- The belly skin of a patrol drone. It keeps moderate rain off the battery and electronics, from -10 to +50 °C.
- Datum: x aft from the aircraft's centre, z up from the arm axes.
- Meets the upper shell at z 0 and the tail hood at x 110.
- Two 44 mm arm tubes leave at z 0, 120° either side of the tail.
- Bonded under a battery bay 150 wide, underside z -114.5, from x -62 aft.
- Gear rails, 132 x 12, pass through at x 9, y ±65.
- Two 40 mm fans (screws on a 32 square) at y ±22, z -88, sheltered by the nose; their air, 7 l/s, must get out, through this skin and the tail hood's louvres (2200 mm²).
- Barrels: 10 mm at x -71, y ±28 and ±56; 7 mm at x -146, y ±18; 6 mm at x -124, y ±18; 6.3 mm at x -118, y ±40. Two 7 mm grommet holes at x -71, y ±43.
- Yearly need: 100.

A skin this large at 100 a year can't carry an injection mould, so it is vacuum-formed from polycarbonate, with a finished wall of 1.3 mm, and trimmed on a router.

Forming sets the shape. The upper sides lean in by 3°, and the square tub under the battery widens from 158 at its floor to 168 near the seam, with rounded corners, so the shell comes off its tool.

The tub's front wall leans 20°, so it faces forward and down behind the flat chin. The fans sit there, out of the direct rain.

A 24 x 6 slot in each side lets out some of the air. The two have only 270 mm² together, so most of it leaves by the hood's louvres, which must stay open. Two 4 mm drains lie near the front corners of the floor. The rail windows are 134 x 14, which leaves 1 mm all round.

Fairings blend into the body with a 25 mm radius and run out along the two arm tubes.

The model, in build123d:

```python
"""Lower shell."""

import math
from functools import cache
from build123d import *

STEM_ANGLES = (-120, 0, 120)
M3_CLEAR = 3.4
HULL = [(-238, 7, 3, 4, 2.2, 2.2), (-235, 21, 9, 11, 2.2, 2.2), (-228, 36, 17, 22, 2.2, 2.3), (-216, 50, 25, 35, 2.2, 2.4),
        (-198, 63, 32, 49, 2.2, 2.5), (-173, 75, 39, 60, 2.2, 2.6), (-141, 86, 45, 66, 2.2, 2.7), (-105, 93, 50, 69, 2.2, 2.8),
        (-60, 98, 53, 70, 2.2, 2.9), (-15, 98, 53, 68, 2.2, 3), (30, 96, 49, 63, 2.1, 3), (70, 92, 43, 56, 2.1, 3),
        (110, 86, 36, 47, 2, 3), (145, 74, 30, 38, 2, 2.7), (175, 59, 26.5, 30, 2, 2.4), (200, 43, 24.6, 26, 2, 2.2),
        (222, 30, 24, 24, 2, 2), (245, 24, 24, 24, 2, 2)]
FAIRING = [(60, 50, 38, 38, 2.2, 2.2), (90, 44, 35, 35, 2.2, 2.2), (120, 33, 30, 30, 2.1, 2.1), (148, 26, 25, 25, 2, 2), (172, 24, 24, 24, 2, 2)]
FAIRING_BLEND = 25
SHELL_WALL, SHELL_DRAFT = 1.3, 3
SHELL_END, SEAM = 110, 0.3
CHIN_Z = -62  # flat under the nose
TUB_Z, TUB_FRONT, TUB_RAKE, TUB_HALF, TUB_FLARE, TUB_CORNER, TUB_EDGE = -116, -86, 20, 79, 5, 14, 6
SLOT_X, SLOT_Z, SLOT_WIDTH, SLOT_HEIGHT = 16, -68, 6, 24
BUTTON_AT, STOP_AT, LAMP_AT, VENT_AT, ANTENNA_AT = (-146, -18), (-146, 18), (-124, -18), (-124, 18), (-118, 40)
BUTTON_HOLE, LAMP_HOLE, VENT_HOLE, ANTENNA_HOLE = 7.2, 6.2, 6.2, 6.5
FAN_Y = 22
FAN_Z = -88
FAN_PITCH = 32
FAN_HOLE = 38
DRAIN_AT, DRAIN_HOLE = (-66, 69), 4
BELLY_PORTS = {"payload supply": (3, -28, 90), "payload signals": (8, 28, -90), "left compass": (4, -56, -90), "right compass": (4, 56, 90)}
BELLY_X, BELLY_HOLE, GROMMET_Y, GROMMET_HOLE = -71, 10.2, 43, 7
GEAR_X = 9
RAIL_Y = 65
RAIL_WIDTH = 12
RAIL_LENGTH = 132
FAR = 600


def arch(x, half, height, fullness):
    """Half a section across X. Fullness 2 is an ellipse, 3 is full; the sides lean in by the draft."""
    k = 8 / 3 * (2 ** (-1 / fullness) - 0.5)
    lean = math.tan(math.radians(SHELL_DRAFT)) * abs(height) * k
    guide = Edge.make_bezier((x, half, 0), (x, half - lean, k * height), (x, k * half, height), (x, 0, height))
    side = [guide.position_at(t / 3) for t in range(4)]
    points = side + [Vector(p.X, -p.Y, p.Z) for p in side[-2::-1]]
    ways = [Vector(0, -lean, way * k * height).normalized() * (guide.length / 3) for way in (1, -1)]
    return Wire([Edge.make_spline(points, ways, parameters=list(range(7)), scale=False), Edge.make_line(points[-1], points[0])])


def inset(rows, wall):
    """The rows of the surface that lies one wall further in."""
    out = []
    for k, (x, *sizes, full_up, full_down) in enumerate(rows):
        a, b = rows[max(k - 1, 0)], rows[min(k + 1, len(rows) - 1)]
        slopes = [(b[i] - a[i]) / (b[0] - a[0]) for i in (1, 2, 3)]
        shift = wall * math.sin(math.atan(sum(slopes) / 3)) if abs(sum(slopes)) > 0.3 else 0
        out.append((x + shift, *(size - wall * math.hypot(1, s) + shift * s for size, s in zip(sizes, slopes)), full_up, full_down))
    return [row for row in out if min(row[1:4]) > 1]


def half_loft(rows, side, wall=0):
    """What lies above (side 1) or below (side -1) the seam."""
    return Solid.make_loft([arch(x, half, up if side > 0 else -down, full_up if side > 0 else full_down)
                            for x, half, up, down, full_up, full_down in inset(rows, wall)])


def slab(x0=-FAR, x1=FAR, y0=-FAR, y1=FAR, z0=-FAR, z1=FAR):
    return Solid.make_box(x1 - x0, y1 - y0, z1 - z0, Plane((x0, y0, z0)))


def pairs(x, y):
    return [(x, -y), (x, y)]


def grid(x, pitch_x, pitch_y):
    return [p for way in (-1, 1) for p in pairs(x + way * pitch_x / 2, pitch_y / 2)]


def tub_front(z):
    return TUB_FRONT - (z - TUB_Z) * math.tan(math.radians(TUB_RAKE))


@cache
def hull(side, wall=0):
    return half_loft(HULL, side, wall)


@cache
def skin(side, wall=0, run_on=0):
    """Half of the body with its stem fairings blended in. With run_on the fairings go on past their mouths."""
    fairing = half_loft(FAIRING, side, wall)
    if run_on:
        fairing = fairing + Solid.extrude(fairing.faces().sort_by(Axis.X)[-1], (run_on, 0, 0))
    whole = hull(side, wall).fuse(*(fairing.rotate(Axis.Z, a) for a in STEM_ANGLES[::2]))
    creases = [e for e in whole.edges() if abs(e.center().Z) > 8 and 50 < abs(e.center().Y) < 120]
    whole = whole.fillet(FAIRING_BLEND + wall, creases)
    if side > 0:
        return whole
    with BuildPart() as tub:
        for z, half in ((TUB_Z + wall, TUB_HALF), (-10, TUB_HALF + TUB_FLARE)):
            front = tub_front(z) + wall / math.cos(math.radians(TUB_RAKE))
            with BuildSketch(Plane.XY.offset(z)):
                with Locations((front, 0)):
                    RectangleRounded(SHELL_END + 40 - front, 2 * (half - wall), TUB_CORNER - wall, align=(Align.MIN, Align.CENTER))
        loft(ruled=True)
        fillet(tub.edges().group_by(Axis.Z)[0], TUB_EDGE - wall)
    return ((whole & slab(z0=CHIN_Z + wall)) + tub.part) & slab(x1=SHELL_END + run_on)


CHIN_HOLES = [(BUTTON_AT, BUTTON_HOLE), (STOP_AT, BUTTON_HOLE), (LAMP_AT, LAMP_HOLE), (VENT_AT, VENT_HOLE), *((p, ANTENNA_HOLE) for p in pairs(*ANTENNA_AT))]
GROMMETS = pairs(BELLY_X, GROMMET_Y)
BELLY_HOLES = [*(((BELLY_X, y), BELLY_HOLE) for _, y, _ in BELLY_PORTS.values()), *((at, GROMMET_HOLE) for at in GROMMETS), *((at, DRAIN_HOLE) for at in pairs(*DRAIN_AT))]
FAN_SEATS, FAN_SCREWS = [Pos(tub_front(FAN_Z), y, FAN_Z) * Rot(0, 90 - TUB_RAKE, 0) for y in (-FAN_Y, FAN_Y)], grid(0, FAN_PITCH, FAN_PITCH)
LOWER_SHELL_HOLES = [*((Pos(*at, CHIN_Z), d) for at, d in CHIN_HOLES), *((Pos(*at, TUB_Z), d) for at, d in BELLY_HOLES),
                     *((seat * Pos(*at), M3_CLEAR) for seat in FAN_SEATS for at in FAN_SCREWS)]


def rail_windows():
    with BuildSketch(mode=Mode.PRIVATE) as windows:
        with Locations(*pairs(GEAR_X, RAIL_Y)):
            RectangleRounded(RAIL_LENGTH + 2, RAIL_WIDTH + 2, 2.2)
    return windows.sketch


def air_slot():
    with BuildSketch(mode=Mode.PRIVATE) as slot:
        SlotOverall(SLOT_HEIGHT, SLOT_WIDTH, rotation=90)
    return slot.sketch


with BuildPart() as shell:
    add(skin(-1))
    add(skin(-1, SHELL_WALL, 2), mode=Mode.SUBTRACT)
    split(bisect_by=Plane.YZ.offset(SHELL_END - SEAM), keep=Keep.BOTTOM)
    extrude(Plane.XY.offset(TUB_Z) * rail_windows(), 2 * SHELL_WALL, both=True, mode=Mode.SUBTRACT)
    extrude(Plane.XZ * Pos(SLOT_X, SLOT_Z) * air_slot(), 2 * TUB_HALF, both=True, mode=Mode.SUBTRACT)
    for at, d in (*LOWER_SHELL_HOLES, *((seat, FAN_HOLE) for seat in FAN_SEATS)):
        with Locations(at):
            Cylinder(d / 2, 8, mode=Mode.SUBTRACT)

result = shell.part
```
